A gripper's centring depends on how well its piston rod is guided. This part does the guiding, close under the wedge at the rod's upper end.

Heights are from the housing's joint face, up positive:
- Rod: 3.99 mm, hardened and ground, sliding 3 mm per stroke; play of 0.01 mm wanted.
- Housing: steel floor 4.2 mm thick with a 6.00 mm hole, chamfered at the joint face.
- Wedge: underside comes down to 4.8 mm.
- Jaws: undersides pass at 5.0 mm.
- Sealing flange, below the joint face: a 7.15 mm recess holds the rod's rubber ring. This part must close the recess at −0.5 mm.

It is greased, sees up to two million cycles between services, and must stay put without a screw. 2,000 are needed a year.

Long sliding life against a hard rod points to phosphor bronze. The bush is turned, with seat and bore cut in one chucking so that they share an axis.

The seat is 6.02 mm, a 0.02 mm press fit in the housing, with a 0.3 mm chamfer to start it. The bore is 4.00 mm. Pressing closes it by about 0.015 mm, more than the rod's play, so it is honed back to size in the housing.

For the longest guide in the room given, the bush rises to 4.7 mm. That stays 0.1 mm under the wedge and 0.3 mm under the jaws. With the collar, and less the 0.1 mm countersink at the bore's top, the guided length is 5.1 mm.

The collar is 7 mm in diameter and 0.5 mm thick. It stops the bush against the joint face when pressed in, and it enters the flange's recess to shut in the rubber ring. No separate cover is needed there.

CAD program (OpenSCAD, mm):

```openscad
// Rod bush. Its collar lies under z = 0, the housing's joint face.

$fn = 96;

EDGE_BREAK = 0.2;
LEAD_IN = 0.3;
ROD_HOLE = 4;
BUSH_SEAT = 6;
BUSH_PRESS = 0.02;
BUSH_L = 4.7;
COLLAR_D = 7;
COLLAR_T = 0.5;

module bush() {
    seat_r = (BUSH_SEAT + BUSH_PRESS) / 2;
    hole_r = ROD_HOLE / 2;
    hole_break = EDGE_BREAK / 2;

    rotate_extrude()
        polygon([
            [hole_r, -COLLAR_T],
            [COLLAR_D / 2, -COLLAR_T],
            [COLLAR_D / 2, 0],
            [seat_r, 0],
            [seat_r, BUSH_L - LEAD_IN],
            [seat_r - LEAD_IN, BUSH_L],
            [hole_r + hole_break, BUSH_L],
            [hole_r, BUSH_L - hole_break]
        ]);
}

bush();
```
